Design the rear half of an insulating case round a busbar current transformer's coil (10,000 a year; x and y from the window's centre, z rearward from the seam). The front half meets it at z = 0 with a 220 × 157 mm outline, corners cut 21 × 13.5, and a 127 × 60 mm window; the coil side of its 2.5 mm wall runs on as a lip, 2 mm long outside and 12 mm round the window, and its 7 mm screw posts end at z = -8, at (±85, ±68) and (±72.5, ±16), for 2.9 × 13 mm screws with 5.5 mm heads. The coil reaches z = 14.1 with an eye of 155.8 × 71.8 mm, two terminals' legs stand 2.5 mm past the seam at x = ±15 ± 7 and their round 5.5 mm collars, in the top wall at x = ±15, reach 0.25 mm past it, a cover's hooked arms (6.4 mm over, 10 wide) catch 9.5 mm below the top, and six M5 clamp nuts at z = 27, x = 0 and ±45, y = ±39 push outward with 800 N beside bars at 720 V and 105 °C.

The screws have to reach posts on the far side of the seam, and their heads should lie far from live bars. So eight wells run 28 mm in from the rear face, with a 6.7 mm bore for the heads and a 2.5 mm floor that clamps on the post. That leaves 10.5 mm of each screw in the post. At 9.7 mm outside, the four wells beside the window clear the coil's eye by about 0.5 mm.

The material is flame-retardant PA6 with 30% glass, moulded with 2.5 mm walls. Rebates 2.15 and 12.3 mm deep take the lip and the sleeve and leave a 1 mm land outside them.

Four notches in the top wall bear on the terminals' legs and shut them in. The clamp seats hold their nuts by the flats in 8.3 mm slots, with two gussets each and ribs behind them. Ribs under the top wall catch the cover's arms.

The model, in CadQuery:

```python
"""Rear shell."""

import math

import cadquery as cq

WIDTH, HEIGHT, DEPTH = 220, 157, 45
CORNER_X, CORNER_Y, CORNER_R, EDGE_R = 21, 13.5, 4, 3
FACE, TOP = DEPTH / 2, HEIGHT / 2
WALL = 2.5
DRAFT, RIB_DRAFT = 1, 0.5
PLAY = 0.15
WINDOW_W, WINDOW_H, WINDOW_R = 127, 60, 0.6  # CT window for bars 125 wide
TUNNEL_W, TUNNEL_H = WINDOW_W + WALL, WINDOW_H + WALL  # middle of its wall
CHANNEL_W, CHANNEL_DEPTH = 16, 1.3
GROOVE_W, GROOVE_DEPTH, GROOVE_WRAP = 2.2, 0.5, 7.5
FRAME_W, FRAME_H, FRAME_CUT_X, FRAME_CUT_Y = 167, 102, 22.5, 20  # middle of the groove round the window
LIP_H, SLEEVE_H, LAND_W = 2, 12, 1  # the sleeve gives the tunnel's seam over 14 mm of creepage
RIB_T = 1.5
BACKING_T, BACKING_H = 1.8, 4.7
PASS_D = 3.3
POST_X = 85
POST_Y = 68
POST_H = 12
TUNNEL_POST_X, TUNNEL_POST_Y = 72.5, 16  # these screws hold the tunnel's seam shut against the bar clamps
TUNNEL_TIE_H = 7  # their ribs end short of the sleeve
WELL_D, WELL_BORE, WELL_H = 9.7, 6.7, DEPTH - 2 * WALL - POST_H
CLAMP_PITCH = 45
CLAMP_STANDOFF = 4.5
SLOT_W, SLOT_L, SLOT_TO = 8.3, 3, 39  # for an ISO 4035 M5 nut, 2.7 thick at most
SEAT_W, SEAT_H, SEAT_FROM, SEAT_TO, SEAT_BLEND = 12, 8, 34.8, 42.5, 0.8
SEAT_BORE, SEAT_MOUTH = 5.3, 4.2
GUSSET_T, GUSSET_TO = 2, 49
TERMINAL_PITCH = 30
TERMINAL_AHEAD = 2.5  # in front of the seam
TERMINAL_THREAD = 4  # ISO metric M4, for an insulated ring lug or a wire each side, up to 6 mm2
BRASS_T = 1.5
BEND_R = 1.2
COLLAR_D = TERMINAL_THREAD + BRASS_T
BRIDGE_L = 14
BRIDGE_W = 10
LEG_DEPTH = 5
ARM_X = 3.2
ARM_W = 10
CATCH_DEPTH = 9.5
ON_BASE = (True, True, False)
FLOOR = cq.Plane(origin=(0, 0, FACE - WALL), xDir=(-1, 0, 0), normal=(0, 0, -1))  # inside a shell, looking toward the seam
POSTS = [(i * x, j * y) for x, y in ((POST_X, POST_Y), (TUNNEL_POST_X, TUNNEL_POST_Y))
         for j in (1, -1) for i in (-1, 1)]


def octagon(width, height, cut_x, cut_y, grow=0):
    """A rectangle with four cut corners, grown all round."""
    x, y = width / 2, height / 2
    half = [(x, y - cut_y), (x - cut_x, y), (cut_x - x, y), (-x, y - cut_y)]
    shape = cq.Workplane().polyline(half + [(-u, -v) for u, v in half]).close()
    return shape.offset2D(grow, "intersection") if grow else shape


def case_form(inset=0):
    """Half the case as a solid, `inset` under its skin."""
    return (
        octagon(WIDTH, HEIGHT, CORNER_X, CORNER_Y, -CORNER_R)
        .offset2D(CORNER_R - inset)  # rounds the corners
        .extrude(FACE + 1, taper=DRAFT)
        .intersect(cq.Workplane().box(2 * WIDTH, 2 * HEIGHT, 2 * (FACE - inset)))  # trims it to height
        .faces(">Z").edges().fillet(max(EDGE_R - inset, 1))
    )


def window_form(grow=0):
    """Half the window as a solid, with a channel in line with each clamp screw."""
    grow += FACE * math.tan(math.radians(RIB_DRAFT))  # drawn at the face, where it is widest
    length = FACE + 1  # runs out past the seam
    return (
        cq.Workplane(FLOOR).workplane(offset=-WALL)
        .rect(WINDOW_W + 2 * grow, WINDOW_H + 2 * grow)
        .extrude(length, taper=RIB_DRAFT)
        .rarray(CLAMP_PITCH, 1, 3, 1)
        .rect(CHANNEL_W + 2 * grow, WINDOW_H + 2 * (CHANNEL_DEPTH + grow))
        .extrude(length, taper=RIB_DRAFT)
    )


def clamp_seat():
    """A gusseted block, blended into a patch of wall under z = 0. Its keyhole keeps the screw, which keeps the nut."""
    block = (
        cq.Workplane()
        .moveTo(0, (SEAT_FROM + SEAT_TO) / 2)
        .rect(SEAT_W, SEAT_TO - SEAT_FROM)
        .extrude(SEAT_H, taper=RIB_DRAFT)
        .pushPoints([(i * (SEAT_W - GUSSET_T) / 2, SEAT_FROM + GUSSET_TO / 2) for i in (-1, 1)])
        .rect(GUSSET_T, GUSSET_TO)
        .extrude(SEAT_H, taper=RIB_DRAFT)
    )
    slope = (
        cq.Workplane("YZ")
        .polyline([(GUSSET_TO, 0), (SEAT_TO, SEAT_H), (2 * GUSSET_TO, SEAT_H), (2 * GUSSET_TO, 0)])
        .close()
        .extrude(SEAT_W, both=True)
    )
    patch = cq.Workplane(origin=(0, SEAT_TO, -WALL / 2)).box(1.5 * SEAT_W, 1.5 * SEAT_W, WALL)
    foot = cq.selectors.BoxSelector(
        (-SEAT_W / 2 - 1, SEAT_FROM - 1, -0.1), (SEAT_W / 2 + 1, GUSSET_TO + 1, 0.1)
    )
    keyhole = (
        cq.Workplane("XZ", origin=(0, 0, CLAMP_STANDOFF))
        .circle(SEAT_BORE / 2)
        .extrude(-GUSSET_TO)
        .moveTo(0, SEAT_H / 2)
        .rect(SEAT_MOUTH, SEAT_H)
        .extrude(-GUSSET_TO)
    )
    return block.cut(slope).union(patch).edges(foot).fillet(SEAT_BLEND).cut(keyhole)


def shell_outside():
    """The shell before it is hollowed."""
    body = case_form()
    # Six seats, each with a cross slot that holds an M5 nut by its flats
    seat = clamp_seat()
    flat_x, corner_z = SLOT_W / 2, SLOT_W / math.sqrt(3)
    slot = (
        cq.Workplane("XZ", origin=(0, SLOT_TO - SLOT_L, CLAMP_STANDOFF))
        .polyline([(flat_x, SEAT_H), (-flat_x, SEAT_H), (-flat_x, -corner_z / 2),
                   (0, -corner_z), (flat_x, -corner_z / 2)])
        .close()
        .extrude(-SLOT_L)
    )
    for side in (0, 180):
        for x in (-CLAMP_PITCH, 0, CLAMP_PITCH):
            body = body.union(seat.translate((x, 0, FACE)).rotate((0, 0, 0), (0, 0, 1), side))
            body = body.cut(slot.translate((x, 0, FACE)).rotate((0, 0, 0), (0, 0, 1), side))
    # Shallow grooves: a frame round the window, and four branches that run over the edge
    grooves = (
        octagon(FRAME_W, FRAME_H, FRAME_CUT_X, FRAME_CUT_Y, GROOVE_W / 2)
        .extrude(GROOVE_WRAP)
        .rarray(FRAME_W - 2 * FRAME_CUT_X, 1, 2, 1)
        .rect(GROOVE_W, HEIGHT)
        .extrude(GROOVE_WRAP)
        .cut(octagon(FRAME_W, FRAME_H, FRAME_CUT_X, FRAME_CUT_Y, -GROOVE_W / 2).extrude(GROOVE_WRAP))
        .translate((0, 0, FACE - GROOVE_WRAP))
    )
    body = body.cut(grooves).union(case_form(GROOVE_DEPTH))
    # Window
    x, y = WINDOW_W / 2 + 1, WINDOW_H / 2 + CHANNEL_DEPTH + 1
    rim = cq.selectors.BoxSelector((-x, -y, 1), (x, y, DEPTH))
    return body.cut(window_form()).edges(rim).fillet(WINDOW_R)


def coil_room(wall):
    """What a wall of this thickness leaves free inside a shell."""
    return case_form(wall).cut(window_form(wall))


def inner_ribs():
    """The ribs inside a shell, standing on its floor."""
    # One behind each gusset takes the clamp's force to the tunnel and the outer wall
    start, end = WINDOW_H / 2 + WALL, (HEIGHT - 1.5 * WALL) / 2
    backing = (
        cq.Workplane(FLOOR)
        .pushPoints([(x + i * (SEAT_W - GUSSET_T) / 2, j * (start + end) / 2)
                     for x in (-CLAMP_PITCH, 0, CLAMP_PITCH) for i in (-1, 1) for j in (-1, 1)])
        .rect(BACKING_T, end - start)
        .extrude(BACKING_H, taper=RIB_DRAFT)
    )
    # Two at each corner of the window carry the tunnel's walls on to the outer wall
    corners = (
        cq.Sketch()
        .rarray(1, TUNNEL_H, 1, 2)
        .rect(WIDTH - 1.5 * WALL, BACKING_T)
        .reset()
        .rect(TUNNEL_W, HEIGHT, mode="s")
        .rarray(TUNNEL_W, 1, 2, 1)
        .rect(BACKING_T, HEIGHT - 1.5 * WALL)
        .reset()
        .clean()
    )
    carriers = cq.Workplane(FLOOR).placeSketch(corners).extrude(BACKING_H, taper=RIB_DRAFT)
    # Two under the top wall catch the cover's barbs
    length = CATCH_DEPTH + PLAY - WALL / 2
    catches = (
        cq.Workplane(FLOOR)
        .center(0, TOP - WALL / 2 - length / 2)
        .rarray(2 * ARM_X + PLAY + RIB_T, 1, 2, 1)
        .rect(RIB_T, length)
        .extrude(FACE - WALL, taper=RIB_DRAFT)
    )
    return backing.union(carriers).union(catches)


def hollow_shell():
    """What both shells share."""
    return shell_outside().cut(coil_room(WALL)).union(inner_ribs())


def top_openings(ahead):
    """Slots from the seam into the top wall, for the cover's arms and the terminals' collars."""
    slot_w = COLLAR_D + 2 * PLAY
    return (
        cq.Workplane("XZ", origin=(0, TOP, 0))
        .rect(2 * (ARM_X + PLAY), ARM_W + 2 * PLAY)
        .extrude(WALL + 2 * PLAY, both=True)
        .center(0, ahead - BRIDGE_W / 2)
        .rarray(TERMINAL_PITCH, 1, 2, 1)
        .slot2D(BRIDGE_W + slot_w, slot_w, 90)
        .extrude(WALL + 2 * PLAY, both=True)
    )


def screw_posts(diameter, height):
    """Eight posts on the floor, each tied to the outer wall or the tunnel by a rib."""
    return (
        cq.Workplane(FLOOR)
        .pushPoints(POSTS)
        .circle(diameter / 2)
        .extrude(height, taper=RIB_DRAFT)
        .rarray(2 * POST_X, POST_Y + TOP - WALL, 2, 2)
        .rect(RIB_T, TOP - WALL - POST_Y)
        .extrude(POST_H - WALL, taper=RIB_DRAFT)
        .rarray(TUNNEL_POST_X + TUNNEL_W / 2, 2 * TUNNEL_POST_Y, 2, 2)
        .rect(TUNNEL_POST_X - TUNNEL_W / 2, RIB_T)
        .extrude(TUNNEL_TIE_H, taper=RIB_DRAFT)
    )


def well_bores():
    """The rear shell's stepped holes for the case screws."""
    return (
        cq.Workplane(FLOOR).workplane(offset=-WALL)
        .pushPoints(POSTS)
        .circle(WELL_BORE / 2)
        .extrude(WELL_H, taper=RIB_DRAFT)
        .pushPoints(POSTS)
        .circle(PASS_D / 2)
        .extrude(WELL_H + WALL)
    )


rebates = (  # for the front shell's lip and sleeve
    cq.Workplane()
    .box(WIDTH, HEIGHT, LIP_H + PLAY, centered=ON_BASE)
    .union(cq.Workplane().box(WINDOW_W + 4 * WALL, WINDOW_H + 4 * WALL, SLEEVE_H + 2 * PLAY, centered=ON_BASE))
    .intersect(coil_room(LAND_W))
)
bend = BRASS_T + BEND_R
shell = hollow_shell().cut(rebates)
# Wells for the case screws reach across the seam to the posts
shell = shell.union(screw_posts(WELL_D, WELL_H)).cut(well_bores())
# The ends of four notches bear on the terminals' legs and shut them in
notches = (
    cq.Workplane(origin=(0, TOP, -TERMINAL_AHEAD))
    .pushPoints([(i * TERMINAL_PITCH / 2 + j * (BRIDGE_L - bend) / 2, 0) for i in (-1, 1) for j in (-1, 1)])
    .box(bend + 4 * PLAY, 2 * LEG_DEPTH, BRIDGE_W)
)
shell = shell.cut(top_openings(-TERMINAL_AHEAD)).cut(notches)

result = shell
```
